This piece does two jobs in an air clamp: it is the end stop for the rising fork, and it lets a fitter knock the fork back down when the air has failed.

Take the underside of the head's roof, on the fork's axis, as datum. The roof is 2.8 mm thick and splits at the head's midplane, through a 5.2 mm square hole; it is flat for 7 mm either side of the head's midplane. The closed fork's top stands 2.5 mm below the datum. The fork has two cheeks, from 5.1 to 7 mm off the midplane, with an open slot between them. It must be driven down at least 1 mm to pass its locking point.

Each closing brings a blow of about 1.9 kN upward. Fitters will use a punch and hammer. The top is exposed to spatter and damp. The piece must not fall out or be lost. Quantity: 1,500 a year.

Blows from below, hammer taps from above and damp air point to a hardenable stainless steel: 420, turned in one piece and hardened to 48 HRC.

A collar 2.5 mm thick fills the space between fork and roof. It must be wider than 10.2 mm, or it would drop into the fork's slot. At 14 mm it uses the whole flat of the roof, and the cheeks land on about 19 mm² near its rim: 1,900 / 19 = 100 MPa. It also covers the square hole while the clamp is shut.

The 5 mm shank passes the hole with 0.2 mm of play. A 7 mm head on top keeps the pin captive and leaves 4.2 mm of downward travel, well past the 1 mm needed. A shallow dimple centres the punch. At the collar the shank has a 0.5 mm radius groove, so no sharp corner takes the shock.

The part in FreeCAD (millimetres):

```python
"""Release pin, head up. z = 0 is the collar's underside, where the fork lands; with the clamp shut, the roof's underside is at z = 2.5."""

import math

import FreeCAD as App
import Part
from FreeCAD import Vector

SHAFT_X, SHAFT_Z = -19.5, 151
CRANK, LINK, OVER_CENTRE = 18, -SHAFT_X, 2
KNEE_Z = SHAFT_Z + CRANK
PIN_Z = KNEE_Z + LINK * math.sin(math.radians(OVER_CENTRE))
FORK_TOP = 8
STOP_Z = PIN_Z + FORK_TOP
RELEASE_TOP = 188.7
RELEASE_D = 5
RELEASE_HEAD = (7, 1.5)
RELEASE_COLLAR = (14, 2.5)  # the fork's hard stop; it shuts the hole from below while the clamp is closed
RELEASE_RELIEF = 0.5  # radius at the shank's root
RELEASE_DIMPLE = (3.5, 1, 0.3, 140)  # diameter, depth, chamfer at its mouth, point angle
CHAMFER = 0.3

RELEASE_LENGTH = RELEASE_TOP - STOP_Z

shank_r = RELEASE_D / 2
head_r, head_h = RELEASE_HEAD[0] / 2, RELEASE_HEAD[1]
collar_r, collar_h = RELEASE_COLLAR[0] / 2, RELEASE_COLLAR[1]
dimple_d, dimple_depth, lead, point = RELEASE_DIMPLE
dimple_r = dimple_d / 2
tip = dimple_depth + dimple_r / math.tan(math.radians(point / 2))

# half section, from the axis out along the collar to the shank's root
collar = Part.makePolygon([
    Vector(0, 0, 0),
    Vector(collar_r - CHAMFER, 0, 0),
    Vector(collar_r, 0, CHAMFER),
    Vector(collar_r, 0, collar_h - CHAMFER),
    Vector(collar_r - CHAMFER, 0, collar_h),
    Vector(shank_r, 0, collar_h),
])
relief = Part.Arc(
    Vector(shank_r, 0, collar_h),
    Vector(shank_r - RELEASE_RELIEF, 0, collar_h + RELEASE_RELIEF),
    Vector(shank_r, 0, collar_h + 2 * RELEASE_RELIEF),
).toShape()
# up the shank, over the head, into the dimple and back down the axis
head = Part.makePolygon([
    Vector(shank_r, 0, collar_h + 2 * RELEASE_RELIEF),
    Vector(shank_r, 0, RELEASE_LENGTH - head_h),
    Vector(head_r, 0, RELEASE_LENGTH - head_h),
    Vector(head_r, 0, RELEASE_LENGTH - CHAMFER),
    Vector(head_r - CHAMFER, 0, RELEASE_LENGTH),
    Vector(dimple_r + lead, 0, RELEASE_LENGTH),
    Vector(dimple_r, 0, RELEASE_LENGTH - lead),
    Vector(dimple_r, 0, RELEASE_LENGTH - dimple_depth),
    Vector(0, 0, RELEASE_LENGTH - tip),
    Vector(0, 0, 0),
])

profile = Part.Face(Part.Wire(collar.Edges + [relief] + head.Edges))
result = profile.revolve(Vector(0, 0, 0), Vector(0, 0, 1), 360)
Part.show(result)
```
